We need the wall of a 1-litre copper pitcher for hot drinks, 3,000 a year and at most 400 g each. Heights are from the flange's underside. The handle's feet and the spout fit a cone of 57.4 mm outside radius there, leaning in 5.5 degrees. The feet cover 41 to 61 mm and 87 to 107 mm, each with two 3 mm rivets, 11 degrees either side of the handle's centreline, at 51 and 97 mm. Lifting pulls each upper rivet with 27 N.

Opposite, the open spout covers 85 to 139 mm and up to 18 mm either side of its centreline. It must receive 40 ml/s at 20 mm of head, and drain back. The lid rests at 143 mm on an 89 mm circle, and its 84.5 mm skirt enters the mouth. A 1.6 mm wire ring stiffens the rim. The separate floor is flat to 123 mm diameter, and its edge folds down onto the flange between 119 and 121 mm.

The wall has to be light, round and free of seams, so I spin it from 0.8 mm copper as a flanged cone and open the small end. The model, 0.8 mm thick throughout, comes to about 340 g; with its wall thinned by spinning, the real part weighs about 260 g. 1.0 mm sheet would also stay under 400 g, at about 320 g, but adds 60 g to a wall that has to be light. Spinning thins the steep wall to about 0.6 mm, so it needs shape to stay stiff. The mouth curls outward over the wire, which leaves an 86 mm bore for the skirt. Two ribs run below the lower foot and two above the upper one, and the upper pair runs out before the spout. Hammering hardens the annealed copper; the marks stay clear of the feet and the spout.

One 12 mm hole would pass about 43 ml/s, too close to the need. I drill three, with 5 mm of wall between them, and the lowest drains the spout. The flange is 123 mm across, and its bend ends just inside the folded seam. The inside and the patch behind the spout are tinned after drilling.

The model, in CadQuery:

```python
"""Body. Heights are from the underside of the jug's floor, 0.8 mm below the flange's underside."""

import cadquery as cq
from math import atan2, cos, radians, sin, tan

SHEET = 0.8  # all the copper; spinning thins the steep walls to about 0.6
BEND_R = 2 * SHEET
DENT_DEPTH = 0.35  # of a hammer mark
WALL_R, TAPER, MOUTH_Z = 57.5, 5.5, 144  # the cone's radius at the floor, its lean, its top
FLANGE_R = 61.5  # lies inside the bottom's bead
WIRE_D = 1.6
CURL_ANGLE = 270
RIB_W, RIB_RISE, RIB_R = 8, 1.2, 3.5
RIBS = (23, 0), (31, 0), (112, 27), (120, 27)  # height, and degrees either side of the spout at which the rib runs out
DENT_Z, DENT_PITCH, DENT_ROWS, DENTS_ROUND = 44, 10.5, 6, 32  # struck by hand, so less even than this
BODY_PEEN = 25, 9  # the hammer's crown radius and diameter
SMOOTH_Z, SMOOTH_SPREAD = 70, 0.7  # the smooth vee under the spout: its point, and degrees a side for each mm above
POUR_D, POUR_Z = 12, (130, 113, 96)  # holes in the wall behind the spout
FOOT_Z = (98, 52)
FOOT_H = 20
RIVET_TURN = 11  # degrees either side of the strap, where the snap passes it
RIVET_HOLE = 3.1  # the rivet's 3 mm shank swells to fill it


def wall(z):
    """Radius and height of a point of the cone."""
    return WALL_R - z * tan(radians(TAPER)), z


def on_wall(z, turn=0):
    """A place on the cone, turned from the handle's side: its z points out of the wall, its y down the wall."""
    return cq.Location((0, 0, 0), (0, 0, 1), turn) * cq.Location((0, *wall(z)), (1, 0, 0), TAPER - 90)


CURL_Z = MOUTH_Z - SHEET - WIRE_D / 2 * (1 + sin(radians(TAPER)))
RIVET_AT = [on_wall(z, side * RIVET_TURN) for side in (-1, 1) for z in FOOT_Z]
WALL_HOLES = [(on_wall(z, 180), POUR_D) for z in POUR_Z] + [(place, RIVET_HOLE) for place in RIVET_AT]


def peen(crown, d):
    """The crowned face of a hammer."""
    high = DENT_DEPTH + SHEET / 4
    return (
        cq.Workplane("XZ")
        .bezier([(0, 0), (d / 4, 0), (d / 2, d ** 2 / 8 / crown)])
        .lineTo(d / 2, high)
        .lineTo(0, high)
        .close()
        .revolve(360, (0, 0, 0), (0, 1, 0))
    )


def hammered(shell, places, crown, d):
    """Each blow sinks the outside of the sheet and raises its inside."""
    bump, dent = peen(crown + SHEET, d).val(), peen(crown, d).val()
    bumps = [bump.moved(place * cq.Location((0, 0, -DENT_DEPTH - SHEET))) for place in places]
    dents = [dent.moved(place * cq.Location((0, 0, -DENT_DEPTH))) for place in places]
    return shell.union(cq.Workplane().newObject(bumps)).cut(cq.Workplane().newObject(dents))


def polar(centre, r, angle):
    """The point at an angle on a circle."""
    return centre[0] + r * cos(radians(angle)), centre[1] + r * sin(radians(angle))


def body_shell():
    """The plain cone with its flange and curled mouth."""
    square = 180 + TAPER  # from a bend's centre square to the wall
    bend_r = BEND_R + SHEET / 2
    corner = wall(2 * SHEET)
    bend = corner[0] + bend_r / tan(radians(90 + TAPER) / 2), corner[1] + bend_r
    bend_mid = (square + 270) / 2
    # curled mouth
    curl = polar(wall(CURL_Z), WIRE_D / 2, TAPER)
    curl_mid, curl_end = square - CURL_ANGLE / 2, square - CURL_ANGLE
    inner, outer = WIRE_D / 2, WIRE_D / 2 + SHEET
    return (
        cq.Workplane("XZ")
        .moveTo(FLANGE_R, 2 * SHEET)
        .lineTo(*polar(bend, bend_r, 270))
        .threePointArc(polar(bend, bend_r, bend_mid), polar(bend, bend_r, square))
        .lineTo(*wall(CURL_Z))
        .threePointArc(polar(curl, inner, curl_mid), polar(curl, inner, curl_end))
        .lineTo(*polar(curl, outer, curl_end))
        .threePointArc(polar(curl, outer, curl_mid), polar(curl, outer, square))
        .lineTo(*polar(bend, bend_r + SHEET, square))
        .threePointArc(polar(bend, bend_r + SHEET, bend_mid), polar(bend, bend_r + SHEET, 270))
        .lineTo(FLANGE_R, SHEET)
        .close()
        .revolve(360, (0, 0, 0), (0, 1, 0))
    )


def rib(z, end, sunk):
    """The form of a swaged rib; sunk by the sheet's thickness, it is the groove inside."""
    first, last = (on_wall(z, 180 + side * end) * cq.Location((0, 0, -sunk)) for side in (1, -1))
    r = RIB_R - sunk
    base = -SHEET / 3
    slope = atan2(RIB_RISE - base, RIB_W / 2)
    centre = RIB_RISE - r / cos(slope)
    shoulder = r * sin(slope), centre + r * cos(slope)
    crest = (
        cq.Workplane("YZ")
        .moveTo(-RIB_W / 2, base)
        .lineTo(-shoulder[0], shoulder[1])
        .threePointArc((0, centre + r), shoulder)
        .lineTo(RIB_W / 2, base)
        .close()
    )
    section = cq.Face.makeFromWires(crest.val().moved(first))
    form = cq.Workplane(obj=cq.Solid.revolve(section, 360 - 2 * end, cq.Vector(0, 0, 0), cq.Vector(0, 0, 1)))
    if end:
        nose = (
            cq.Workplane("YZ")
            .moveTo(0, base)
            .lineTo(-RIB_W / 2, base)
            .lineTo(-shoulder[0], shoulder[1])
            .threePointArc((-r * sin(slope / 2), centre + r * cos(slope / 2)), (0, centre + r))
            .close()
            .revolve(180, (0, 0, 0), (0, 1, 0))
            .val()
        )
        half_turn = cq.Location((0, 0, 0), (0, 0, 1), 180)
        form = form.union(nose.moved(first)).union(nose.moved(last * half_turn))
    return form


def body_blows():
    """Staggered rows of hammer marks; the wall stays smooth under the spout and the handle's feet."""
    for row in range(DENT_ROWS):
        z = DENT_Z + row * DENT_PITCH
        for k in range(DENTS_ROUND):
            turn = (k + row % 2 / 2) * 360 / DENTS_ROUND
            under_spout = abs(turn - 180) < (z - SMOOTH_Z) * SMOOTH_SPREAD
            under_foot = abs(turn - 180) > 180 - 2 * RIVET_TURN - 1 and any(abs(z - mid) < (FOOT_H + BODY_PEEN[1]) / 2 for mid in FOOT_Z)
            if not (under_spout or under_foot):
                yield on_wall(z, turn)


body = body_shell()
for z, end in RIBS:
    body = body.union(rib(z, end, 0)).cut(rib(z, end, SHEET))
for place, d in WALL_HOLES:
    body = body.cut(cq.Workplane(cq.Plane(place)).circle(d / 2).extrude(3 * SHEET, both=True))

result = hammered(body, list(body_blows()), *BODY_PEEN)
```
